Spilled water must not get under the control panel of a laboratory hotplate and into the housing. The panel stands on a flat, sloping deck. Datum: the middle of the panel's rear edge, u right, v up the slope.

- The deck's opening spans u = ±54.3 and v = −6.3 to −55.2. It must stay clear for a circuit board.
- The panel's foot runs round it: a rear wall from v = 0.2 to −2.3, side walls from u = 67.1 to 70.2, and a front wall about 1.6 thick. The front wall's outer edge bows from v = −57 at the sides to −68.8 in the middle. The side walls reach over the deck's side edges, which lie at u = ±69.2 at the rear and ±69.6 in front and are rounded to a 1 mm radius.
- Four Ø5.8 bosses at (±62.5, −7.5) and (±62.5, −49) stand on the deck and hold the foot 1.0 above it.
- Stay out of sight: no further forward than v = −59.5 at the sides and −71 in the middle.
- Light closing force, hand assembly, water and ethanol. 8,000 a year.

The bosses fix the gap at 1.0 mm, so the seal only has to fill it softly. Closed-cell foam 1.5 thick is squeezed by a third, takes up moulding scatter and doesn't push the panel out of shape. A steel-rule die cuts it from sheet.

It is one flat frame, so there is no joint to leak and it can be laid in place by hand. The outside follows the panel at u = ±70 and v = 0. At the sides it hangs up to 0.8 mm over the deck's edge, and the side walls press it on 1.2 to 1.5 mm of flat deck. In front it runs 1 mm past the wall's outer edge, so the whole wall bears on foam.

The inner opening is 110 × 50, from v = −5.5 to −55.5, just outside the deck's opening. The band along the rear is 5.5 mm wide, and at least 4.3 mm is left round the screw bosses' holes, enough to handle without tearing.

Four Ø6.4 holes fit over the bosses with 0.3 mm a side. They locate the frame and let the bosses reach the deck.

CAD program (build123d, mm):

```python
"""Panel gasket."""

from build123d import *

DECK_OPENING = (110, 46, -130)  # nominal width; the level length and middle, from the housing's origin, aren't used here
PANEL_HALF_W = 70
PANEL_SIDE_V = -62.2
PANEL_NOSE_V = -74
GASKET_T = 1.5
SEAL_WALL = 5
GASKET_SETBACK, GASKET_WINDOW, GASKET_WINDOW_AT = SEAL_WALL - 0.8, (DECK_OPENING[0], 50), (0, -30.5)
PANEL_SCREWS = [(u, v) for v in (-7.5, -49) for u in (-62.5, 62.5)]
BOSS_D = 6.4


def bowed(half_w, rear, corner, nose, inset=0, r=0):
    """An outline with straight sides and rear and a bowed front."""
    with BuildSketch() as outline:
        with BuildLine():
            Polyline((half_w, corner), (half_w, rear), (-half_w, rear), (-half_w, corner))
            ThreePointArc((-half_w, corner), (0, nose), (half_w, corner))
        make_face()
        if inset:
            offset(amount=-inset, kind=Kind.INTERSECTION)
        if r:
            fillet(outline.vertices(), r)
    return outline.sketch


def panel_plan(inset, r, setback=0):
    return bowed(PANEL_HALF_W, 0, PANEL_SIDE_V + setback, PANEL_NOSE_V + setback, inset, r)


with BuildPart() as gasket:
    with BuildSketch():
        add(panel_plan(0, 2, GASKET_SETBACK))
        with Locations(GASKET_WINDOW_AT):
            RectangleRounded(*GASKET_WINDOW, 3, mode=Mode.SUBTRACT)
        with Locations(*PANEL_SCREWS):
            Circle(BOSS_D / 2, mode=Mode.SUBTRACT)
    extrude(amount=GASKET_T)

result = gasket.part
```
